Design the housing that holds a vertical work spindle in a bench glue dispenser. Take z = 0 at the underside of the support plate, on the spindle's axis.

The plate is 8 mm thick with a 66 H7 bore and four M5 threads on a 78 mm circle. Two 6202 bearings (35 outside, 11 wide) occupy z 13.5 to 24.5 and -21.5 to -10.5, with spacers between. The shaft has a 24 mm collar just above the upper one. A hub flange 57 mm across, with four M4 threads right through it on a 45 mm circle, turns with its underside at z 30.5; a 62 mm gear turns with its top face at -29.5, with a 21.4 mm boss up to the lower bearing. Motor standoffs leave a radius of 47 mm free under the plate.

A nozzle may press down with 71 N, 55 mm off the axis, on top of a 2 kg part. Silicone and wiping fluid drip from above. Yearly need: 200.

The off-centre push is 71 x 0.055 = 3.9 N m, only about 110 N at each bearing over their 35 mm spacing. Alignment matters more than strength, so both bearings share one 35 H7 bore, finished from below in one setting. I turn the housing from 6061.

The upper bearing stops against a shoulder under the neck; a circlip in a 37 mm groove holds the lower one. The body there is 48 mm across, leaving 5.5 mm of wall behind the groove. It ends at z -26.5, 3 mm above the gear.

An 88 x 8 mm flange bolts up under the plate with four M5, inside the standoffs. The collar above it, 65.94 mm, centres in the plate's bore. On top stands a 40 mm neck, 5.5 mm high, with a 26 mm mouth. The hub's flange overhangs it with a gap of 0.5 mm, so drips off the flange's edge fall outside the neck. The hub's M4 threads reach in to a radius of 20.5 mm, and they set the neck's size. A 44 mm neck would reach 1.5 mm under them: an open one would drip onto the rim, from where the fluid can creep into the bearing, and a screw that sticks out more than 0.5 mm would rub there. At 40 mm the neck stays 0.5 mm inside the threads, which still leaves 2.5 mm of wall where it meets the bearings' bore, and a screw that sticks out has 6 mm below it, down to the collar. A drop from an open thread could still bridge that 0.5 mm to the neck, so I ask the hub's designer to close any threads left unused with M4 x 6 set screws in thread locker.

The model, in OpenSCAD:

```openscad
// Bearing housing.

$fn = 192;
eps = 0.01;

CLEARANCE = 5.5;  // M5
LEAD_IN = 0.5;

BOX_H = 130;
FOOT_H = 15;
SHEET = 1.5;
DECK_Z = FOOT_H + BOX_H;
STIFFENER_T = 8;
STIFFENER_Z = DECK_Z - SHEET - STIFFENER_T;
COLLAR_D = 66;
COLLAR_H = 15;
BEARING_OD = 35;
BEARING_W = 11;
SPACER_L = 24;
UPPER_BEARING_Z = DECK_Z + COLLAR_H - BEARING_W;
LOWER_BEARING_Z = UPPER_BEARING_Z - SPACER_L - BEARING_W;
HOUSING_D = 48;
HOUSING_FLANGE_D = 88;
HOUSING_FLANGE_T = 8;
HOUSING_PCD = 78;
HOUSING_NECK_D = 40;  // the neck stays inside the hub's M4 threads
HOUSING_NECK_H = 5.5;
HOUSING_MOUTH = 26;
COLLAR_TOP = DECK_Z + COLLAR_H - STIFFENER_Z;
HOUSING_TOP = COLLAR_TOP + HOUSING_NECK_H;
CIRCLIP_Z = LOWER_BEARING_Z - STIFFENER_Z;
CIRCLIP_GROOVE_D = 37;
CIRCLIP_GROOVE_W = 1.6;
HOUSING_BOTTOM = CIRCLIP_Z - 5;

// The turned outside, with every outside corner chamfered.
module body() {
    body_r = HOUSING_D / 2;
    flange_r = HOUSING_FLANGE_D / 2;
    collar_r = (COLLAR_D - 0.06) / 2;
    neck_r = HOUSING_NECK_D / 2;

    rotate_extrude()
        polygon([
            [0, HOUSING_BOTTOM],
            [body_r - LEAD_IN, HOUSING_BOTTOM],
            [body_r, HOUSING_BOTTOM + LEAD_IN],
            [body_r, -HOUSING_FLANGE_T],
            [flange_r - LEAD_IN, -HOUSING_FLANGE_T],
            [flange_r, -HOUSING_FLANGE_T + LEAD_IN],
            [flange_r, -LEAD_IN],
            [flange_r - LEAD_IN, 0],
            [collar_r, 0],
            [collar_r, COLLAR_TOP - LEAD_IN],
            [collar_r - LEAD_IN, COLLAR_TOP],
            [neck_r, COLLAR_TOP],
            [neck_r, HOUSING_TOP - LEAD_IN],
            [neck_r - LEAD_IN, HOUSING_TOP],
            [0, HOUSING_TOP]
        ]);
}

module hollow(d, z0, z1) {
    translate([0, 0, z0])
        cylinder(d = d, h = z1 - z0);
}

// An H7 bore with its lead-in.
module seat() {
    hollow(BEARING_OD, HOUSING_BOTTOM - eps, COLLAR_TOP);
    translate([0, 0, HOUSING_BOTTOM - eps])
        cylinder(d1 = BEARING_OD + 2 * (LEAD_IN + eps), d2 = BEARING_OD, h = LEAD_IN + eps);
}

module housing_holes() {
    for (a = [0 : 90 : 270])
        rotate([0, 0, a])
            translate([HOUSING_PCD / 2, 0, 0])
                hollow(CLEARANCE, -HOUSING_FLANGE_T - eps, eps);
}

difference() {
    body();
    seat();
    housing_holes();
    hollow(HOUSING_MOUTH, COLLAR_TOP - eps, HOUSING_TOP + eps);
    hollow(CIRCLIP_GROOVE_D, CIRCLIP_Z - CIRCLIP_GROOVE_W, CIRCLIP_Z);
}
```
